A pair of taper roller bearings holds the lifting screw of a jacking vehicle in a steel block. Its front needs a cover that keeps the bearings in and carries a shaft seal.

Datum: the screw's axis and the block's front face. The bearings' outer rings are 62 across and end flush with that face. The seal is 47 x 7 and runs on a 32 mm gear hub. The gear itself, 82 across, turns 9.25 in front of the face. The block's face is free for 44 to the left and 48 above and below. It has four M8 threads on an 84 circle, at 45 degrees.

Normally the screw pulls away from the cover. If the lift is driven down onto its stops, it pushes on the cover with 13.5 kN. Grease inside, dust outside. 300 a year.

The cover has 9.25 mm between bearing and gear, and it must take 13.5 kN. I make it a flat S355 plate, 8 thick: the 7 mm seal fits inside it, and the gear clears it by 1.25. Screw heads can't stand proud, so the four 9 mm holes are countersunk.

The plate is 84 square with R10 corners, so the screws sit in the corners where there is metal round them. The 47 bore leaves a 7.5 mm ring over the bearings' outer rings.

Pushed from behind, each corner carries 3.4 kN at 11 mm from the bearing's edge. Across the 57 mm there, 3375 × 11 / (57 × 8² / 6) = 61 MPa. The plate is weakest across its middle, where the bore leaves 84 − 47 = 37 mm. On each side of that line two screws hold at 29.7 mm, and half the bearing's edge pushes at 2 × 31 / π = 19.7 mm: 6750 × (29.7 − 19.7) / (37 × 8² / 6) = 171 MPa, about half of S355's yield of 355 MPa. It holds.

The outline is cut by laser, the seal's seat is bored to size and chamfered, and the plate is zinc plated with the bore masked. A sharp front edge can cut the seal as it is pressed in, so the bore starts with a lead-in chamfer, 1 mm deep and 0.3 wide, which is 17 degrees to the axis. Behind it, 7 mm of the bore stay straight to hold the seal.

The part in FreeCAD (millimetres):

```python
"""Bearing cover. Holds the front seal, and takes the screw's whole push if the lift is run onto its lower stops."""

import FreeCAD as App
import Part
from FreeCAD import Vector
from math import cos, radians, sin

CLEAR = {3: 3.4, 4: 4.5, 5: 5.5, 6: 6.6, 8: 9, 10: 11}  # ISO 273 clearance holes
SEAL_D = 47
SEAL_LEAD = (1, 0.3)  # depth and width of the chamfer that leads the seal in
COVER_W = 84
COVER_T = 8
COVER_PCD = 84


def ring_of(diameter, count, start=0):
    return [(diameter / 2 * cos(radians(start + 360 * k / count)), diameter / 2 * sin(radians(start + 360 * k / count))) for k in range(count)]


COVER_BOLTS = ring_of(COVER_PCD, 4, 45)

cover = Part.makeBox(COVER_W, COVER_W, COVER_T, Vector(-COVER_W / 2, -COVER_W / 2, 0))
cover = cover.makeFillet(10, [e for e in cover.Edges if abs(e.BoundBox.ZLength - COVER_T) < 0.01])
cover = cover.cut(Part.makeCylinder(SEAL_D / 2, COVER_T))

hole_r = CLEAR[8] / 2
sink_r = 2.24 * 8 / 2
sink_depth = sink_r - hole_r  # 90 degree countersink
for x, y in COVER_BOLTS:
    cover = cover.cut(Part.makeCylinder(hole_r, COVER_T, Vector(x, y, 0)))
    cover = cover.cut(Part.makeCone(hole_r, sink_r, sink_depth, Vector(x, y, COVER_T - sink_depth)))

# the seal goes in from the front
cover = cover.cut(Part.makeCone(SEAL_D / 2, SEAL_D / 2 + SEAL_LEAD[1], SEAL_LEAD[0], Vector(0, 0, COVER_T - SEAL_LEAD[0])))

result = cover.removeSplitter()
Part.show(result)
```
